Design the steel core on which a plastic brush disc is mounted and by which it plugs into its drive. z = 0 is the disc's top face.

Above is the coupling: an 18 mm nose with its face at z 7, and a hexagon socket, 12.05 across flats, that ends at z 24. Three 4 mm balls lock the part there, with centres at radius 7 and z 18.8, facing the flats.

Below, the disc has a hexagon socket, 17 across flats, down to z −11.7, then an 11.8 mm hole through its floor to z −15. An M8 × 12 screw with a 1.6 mm washer comes from underneath. It must stay tight although the plastic creeps.

Loads are 3 N m of torque and up to 7 N m of bending when the disc rides on one edge. It works in dirty water. The run is 8,000 a year.

Torque passes through two hexagons: 11.9 mm across flats in the coupling and 16.9 mm in the disc. The wider one spreads the load on the plastic. Stainless 303 stands the water and machines well. The part is turned from both ends, and the hexagons are milled.

A collar, 31 mm across and 7 mm high, bears on the disc and meets the coupling's nose. Below the large hexagon, an 11.5 mm stub passes the disc's floor and ends at z −15, so the screw clamps steel and creep can't loosen it. The M8 thread is 12.5 mm deep.

The ball groove leaves a core of 9.6 mm, the weakest section. There 7 N m gives 32 × 7,000 / (π × 9.6³) = 81 MPa, which 303 bears. Flats 27 mm apart on the collar take a spanner while the screw is tightened, so the plastic needn't hold that torque. The collar also has a 3 mm hole for a pin spanner.

CAD program (build123d, mm):

```python
"""Brush spigot."""

import math
from build123d import *

UP = (Align.CENTER, Align.CENTER, Align.MIN)
SIDES = (-1, 1)  # left, right
BORE_CHAMFER = 0.3
PLATE_Z = 62  # top of the brush plate
COLLAR_D, COLLAR_AF, COLLAR_H = 31, 27, 7
NOSE_Z = PLATE_Z + COLLAR_H
BALL_R = 7
BALL_Z = 80.8
SPIGOT_AF, SPIGOT_D, SPIGOT_TOP_Z, BALL_GROOVE_D = 11.9, 13.4, 85, 4.4
DRIVE_AF, DRIVE_D, HEX_END_Z, STUB_D, DRIVE_Z = 16.9, 19.2, 50.5, 11.5, 47  # a stub passes the hub's floor, so that the screw clamps steel
HUB_SCREW_D = 8
HUB_THREAD_L = 12.5
HUB_DRILL_D = 6.8
HUB_DRILL_L = 24
TOMMY_D, TOMMY_DEPTH, TOMMY_ANGLE = 3, 4, 120  # hole for a pin spanner in the collar


def polar(r, angle, centre=(0, 0)):
    return centre[0] + r * math.cos(math.radians(angle)), centre[1] + r * math.sin(math.radians(angle))


def slope(angle):
    return math.tan(math.radians(angle))


def turned(points, base=0):
    """Half section of a round piece, from (radius, height) points."""
    with BuildSketch(Plane.XZ) as section:
        with BuildLine():
            Polyline(*[(r, z - base) for r, z in points], close=True)
        make_face()
    return section.sketch


TOMMY_AT = (*polar(COLLAR_D / 2, TOMMY_ANGLE), COLLAR_H / 2)


def spigot_outline():
    """The spigot's drive end and its top end, each as far as the collar's upper edge."""
    drive, collar, top = DRIVE_D / 2, COLLAR_D / 2, SPIGOT_D / 2
    lower = [(STUB_D / 2 - 0.3, DRIVE_Z), (STUB_D / 2, DRIVE_Z + 0.3), (STUB_D / 2, HEX_END_Z), (drive - 1.2, HEX_END_Z), (drive, HEX_END_Z + 1.2), (drive, PLATE_Z), (collar - 0.4, PLATE_Z), (collar, PLATE_Z + 0.4), (collar, NOSE_Z - 0.8)]
    return lower, [(top - 1.7, SPIGOT_TOP_Z), (top, SPIGOT_TOP_Z - 1.7), (top, NOSE_Z), (collar - 0.8, NOSE_Z)]


lower, upper = spigot_outline()
screw, drill, tapped, drilled = HUB_SCREW_D / 2, HUB_DRILL_D / 2, DRIVE_Z + HUB_THREAD_L, DRIVE_Z + HUB_DRILL_L
hole = [(0, drilled + drill / slope(70)), (drill, drilled), (drill, tapped), (screw, tapped), (screw, DRIVE_Z + BORE_CHAMFER), (screw + BORE_CHAMFER, DRIVE_Z)]
with BuildPart() as tommy:
    revolve(turned([(0, 0), (TOMMY_D / 2, 0), (TOMMY_D / 2, TOMMY_DEPTH), (0, TOMMY_DEPTH + TOMMY_D / 2 / slope(59))]), Axis.Z)
with BuildPart() as spigot:
    revolve(turned([*hole, *lower, *upper[::-1], (0, SPIGOT_TOP_Z)], PLATE_Z), Axis.Z)
    with Locations(Plane(TOMMY_AT, z_dir=polar(-1, TOMMY_ANGLE))):
        add(tommy.part, mode=Mode.SUBTRACT)
    with Locations((0, 0, BALL_Z - PLATE_Z)):
        Torus(BALL_R, BALL_GROOVE_D / 2, mode=Mode.SUBTRACT)
    for af, z, length in ((SPIGOT_AF, COLLAR_H, SPIGOT_TOP_Z - NOSE_Z), (DRIVE_AF, DRIVE_Z - PLATE_Z, PLATE_Z - DRIVE_Z)):
        with BuildSketch(Plane.XY.offset(z)):
            Circle(COLLAR_D / 2)
            RegularPolygon(af / 2, 6, major_radius=False, mode=Mode.SUBTRACT)
        extrude(amount=length, mode=Mode.SUBTRACT)
    with Locations(*[(s * (COLLAR_AF / 2 + 5), 0) for s in SIDES]):
        Box(10, COLLAR_D, COLLAR_H, align=UP, mode=Mode.SUBTRACT)  # spanner flats

result = spigot.part
```
